Each front corner of an AGV chassis needs a seat for a swivel caster, which is bolted on from below by a 90 mm square top plate with M8 screws on a 72 mm square. From the swivel axis, a long rib stands 95 mm inboard, a cross rib 78 mm toward the vehicle's middle, and a side rail 80.5 to 84.5 mm outboard, ending 9 mm short of the axis; all three end at one height, under this seat. The body's corner has an inner radius of 83 mm about a point 4 mm toward the middle and 5 mm outboard. A sheet-metal post for the body stands on top. The caster brings up to 2.2 kN, up to 25 mm off its axis. Left and right hands are needed, 400 a year together, for a welded and painted chassis.

Three ribs meet round this caster, so a flat plate laid on them and welded needs no further bracket. It measures 152 × 184.5 mm, in S355 cut by laser and tapped in a jig.

I choose 8 mm, which gives M8 one full diameter of thread; no nut has to be held from above. Even if the long rib held it alone, the plate would see 2.2 kN × 120 mm = 264 N m over 152 × 8²/6 = 1,620 mm³, or 163 MPa. At half the thickness it would be four times that.

The outer corner is rounded to 80 mm and clears the body by at least 3 mm. Nothing on the plate has a top or bottom, so turned over it serves the other hand.

CAD program (CadQuery, mm):

```python
"""Caster plate. Its origin is the swivel's axis; turned over, it serves the other hand."""

import cadquery as cq

SHELL_Y = 330
WALL_T = 2
PLATE_T = 4
WELD_NUT_H = 3.5
RAIL_Y = SHELL_Y - WALL_T - WELD_NUT_H
RIB_TO = 496
CROSS_RIB_X = 346
CASTER_X = 424
CASTER_Y = 240
CASTER_BOLTS = 72
CASTER_PLATE_T, CASTER_PLATE_R, CASTER_PLATE_Y = 8, 80, 140

x0, x1, y0, y1 = CROSS_RIB_X - PLATE_T / 2 - CASTER_X, RIB_TO - CASTER_X, CASTER_PLATE_Y - CASTER_Y, RAIL_Y - CASTER_Y
plate = (
    cq.Workplane("XY")
    .polyline([(x0, y0), (x1, y0), (x1, y1), (x0, y1)])
    .close()
    .extrude(CASTER_PLATE_T)
    .edges("|Z and >X and >Y")
    .fillet(CASTER_PLATE_R)
    .edges("|Z and (<X or <Y)")
    .fillet(3)
    .faces(">Z")
    .workplane(origin=(0, 0, 0))
    .rect(CASTER_BOLTS, CASTER_BOLTS, forConstruction=True)
    .vertices()
    .hole(8)
)

result = plate
```
